After a fuse link has been filled with dry quartz sand, its filling hole has to be shut for good. This is the last part fitted, and only the outside can be reached.

- The hole is 5.8 mm in diameter through a 2 mm aluminium plate, countersunk at 90° to 6.6 mm on the outside.
- Grains are 0.2 to 0.5 mm and mustn't leak in transport or under vibration.
- When the fuse clears a short circuit, gas pressure pushes outward on the closure; it must not fly out.
- Outside, the root of a contact blade starts 4.85 mm from the hole's axis and the blade itself 5 mm, and its jaws need the space beyond.
- Inside, a ceramic wall lies 3.75 mm from the axis and a copper foot 4 mm from it.

Allow for 300,000 a year.

With access from one side only, the closure has to be spread from within. A thin cup does this: it drops in with 0.1 mm of play, a tool swells it to fill the 5.8 mm hole, and a bead is pushed out behind the plate.

Aluminium 3003-H14 is soft enough for that, and the cup is deep-drawn from strip 0.3 mm thick. It is 4 mm deep, which reaches past the plate and leaves wall for the bead.

The bead grows to 6.2 mm, so it holds by 0.2 mm all round against pressure from inside, and still clears the ceramic by 0.65 mm. Its hold in a short circuit has to be tested.

The 8.4 mm flange covers the countersink, stops the cup from falling through and stays 0.65 mm short of the blade's root.

The model, in build123d:

```python
"""Fill plug."""

from math import radians, tan
from build123d import *

PLATE_T = 2
PORT_D = 5.8
FIT = 0.1
SWELL = 0.2  # the bead's overhang behind the plate, all round
FILL_T, FILL_H, FILL_FLANGE = 0.3, 4, 8.4
WIRE_HOLE, FUNNEL = 0.3, 18  # only for a cup with a pierced, sloping floor; this one's is flat and closed
SLOPE = tan(radians(FUNNEL))
beaded = True
d = PORT_D if beaded else PORT_D - FIT
h = FILL_H
t = FILL_T
flange = FILL_FLANGE
funnel = False
beaded = beaded

wall, floor, bead = (d - t) / 2, t / 2 - h, t / 2 + SWELL
start = (WIRE_HOLE / 4, floor - SLOPE * (wall - WIRE_HOLE / 4)) if funnel else (0, floor)
with BuildPart(mode=Mode.PRIVATE) as cup:
    with BuildSketch(Plane.XZ):
        with BuildLine():
            FilletPolyline(start, (wall, floor), (wall, -t / 2), (flange / 2, -t / 2), radius=2.5 * t)
        trace(line_width=t)
        if beaded:
            with Locations((wall, -t - PLATE_T - bead)):
                Circle(bead)
            with Locations((wall - t, -t - PLATE_T - bead)):
                Circle(bead, mode=Mode.SUBTRACT)
    revolve(axis=Axis.Z)
    if funnel:
        Hole(WIRE_HOLE / 2)

result = cup.part
```
